This part is the stiff base of a round, padded stool seat, between the foam and a four-armed metal bracket. The finished seat is 345 mm across, over a 1 mm cover that wraps the base's edge and is stapled to its underside on a 311 mm circle, with the staple legs going 8.5 mm deep. Measured from the centre, the bracket is held by four M5 screws at a radius of 110 mm, 90 degrees apart, into T-nuts entered from the foam side; their barrels are 6.58 mm in diameter and 12 mm long, with 17 mm flanges, and must not touch the bracket. A player puts 1,335 N on it, at times 70 mm off centre, which can pull on a far screw. We need 20,000 a year, for indoor and stage use.

Staples and pressed-in nuts both ask for wood, and plywood holds them in every direction round the ring. I take 18 mm stock. The 12 mm barrels then end 6 mm short of the board's bracket side, and the staple tips stop 9.5 mm short of the foam.

The diameter follows from the cover: 345 less 1 mm a side is 343 mm. The underside edge is rounded to 8 mm, because the cover is pulled hard over it and a square edge would cut it. The flat that remains is 327 mm across, so the 311 mm staple ring lies wholly on it.

The four holes are 6.5 mm, a light press on the barrels. The flanges bear on the foam side, so a pull on a screw draws its nut tighter into the wood. Holes, outline and rounding are all cut on a router in one set-up, with no tool to pay for.

The part in CadQuery (millimetres):

```python
"""Board, drawn underside up: the foam side lies at Z = 0, the bracket side at Z = 18."""

from math import cos, radians, sin
import cadquery as cq

SEAT_D = 345
CLOTH = 1
BAND_R = SEAT_D / 2 - CLOTH
BOARD_D, BOARD_T, RIM_R = 2 * BAND_R, 18, 8  # board
TNUT_D = 6.5
BRACKET_TURN = -45
SCREW_R = 110
SCREWS = [(SCREW_R * cos(radians(a)), SCREW_R * sin(radians(a))) for a in range(BRACKET_TURN, 315, 90)]

result = (
    cq.Workplane("XY")
    .circle(BOARD_D / 2)
    .extrude(BOARD_T)
    .faces(">Z")
    .edges()
    .fillet(RIM_R)
    .faces(">Z")
    .workplane(origin=(0, 0, BOARD_T))
    .pushPoints(SCREWS)
    .hole(TNUT_D)
)
```
